A drone's power board, 56 x 50 mm, stands 2.4 mm above an anodised aluminium plate and carries up to 21 V; wire ends may poke through its underside. The plate has a 20 mm hole under the board's centre, and its edge dips in to 24 mm from the centre along the board's long side and to 23 mm along its short side. This part keeps them from shorting to the plate. Four M3 nuts, 5.5 mm across flats, stand on the plate on a 30.5 mm square about the board's centre and bear the board, so nothing may lie under them. Other nuts on the plate begin 26.4 mm from the centre along the board's short side and 30.6 mm along its long side. The plate vibrates with four motors and warms in use. We build 600 aircraft a year with one each.

The job is a barrier that can't wander under vibration. I use self-adhesive PET film, 0.25 mm thick, stuck to the plate. It takes a tenth of the 2.4 mm gap and resists a wire end better than a coat of anodising does.

The film has the board's own 56 x 50 mm outline, so every wire end has it underneath, and it stays clear of the outer nuts. It bridges the plate's 20 mm hole and overhangs the dips in the plate's edge by up to 4 mm, with bare adhesive underneath there; its corners and the film round the nuts are stuck down. Its four holes are 7 mm. A 5.5 mm nut measures 6.35 mm over its corners, so the nuts stand on the plate itself with 0.3 mm round them, and the film isn't squeezed in the screw joint. The nuts also show where to lay it.

Laser cutting needs no tool for this simple outline, and the 1.5 mm corner radii leave no sharp corner to lift.

CAD program (CadQuery, mm):

```python
"""Power film. Stuck on the clamp plate, under the power board's wire ends."""

import cadquery as cq

STACK = 30.5
BOARD_R = 1.5
POWER_SIZE = (56, 50)
POWER_FILM_T, POWER_FILM_HOLE = 0.25, 7

result = (
    cq.Workplane("XY")
    .rect(*POWER_SIZE)
    .extrude(POWER_FILM_T)
    .edges("|Z")
    .fillet(BOARD_R)
    .faces(">Z")
    .workplane(origin=(0, 0, 0))
    .rarray(STACK, STACK, 2, 2)
    .hole(POWER_FILM_HOLE)
)
```
